A small vacuum interrupter needs an insulating body between its two metal end caps, which stand at up to 2,000 V to each other when the contacts are open. The caps are Kovar discs of 47 mm diameter, brazed on vacuum-tight, and the contacts and bellows between them need the cap faces 76 mm apart; a metal vapour shield of 36 mm diameter stands inside, from 14 to 38 mm above the lower cap. Outside is oil at up to 90 °C and 0.6 bar above atmosphere, a resin wall 28 mm from the axis and a second interrupter with its axis 54 mm away, and the works will use 1,800 bodies a year.

The body must insulate, hold a vacuum for years and survive the brazing furnace. Resin would gas and burn, so it is sintered alumina. Its expansion is close enough to Kovar's for the brazed seams to cool without cracking.

A plain tube is the easiest shape to press, fire and grind: 48 mm outside, 40 mm bore, 76 mm long. The bore leaves 2 mm around the vapour shield, which catches the metal from the arc before it can coat the wall and make it conduct. Each flat end gives the 47 mm cap a brazing land 3.5 mm wide. Ordinary silver-copper braze doesn't wet bare alumina, so on bare ends the caps would leak. Both end faces are therefore metallised with molybdenum-manganese and nickel-plated before brazing; the bore and the outside stay bare, so that they insulate.

With vacuum inside and 1.6 bar absolute outside, the 4 mm wall is in compression, which ceramic bears best: 0.16 x 24 / 4 = 1 MPa. Strength therefore doesn't set the wall; the brazing land needs it. At 48 mm across, the body stays 4 mm from the resin wall and 6 mm from its neighbour, so oil can pass on all sides.

The part in CadQuery (millimetres):

```python
"""Envelope."""

import cadquery as cq

BOTTLE_D = 48
BOTTLE_BORE = 40
BOTTLE_H = 76

# Both end faces: metallised with molybdenum-manganese, then nickel-plated, for brazing; bore and outside bare
result = (
    cq.Workplane("XY")
    .circle(BOTTLE_D / 2)
    .circle(BOTTLE_BORE / 2)
    .extrude(BOTTLE_H)
)
```
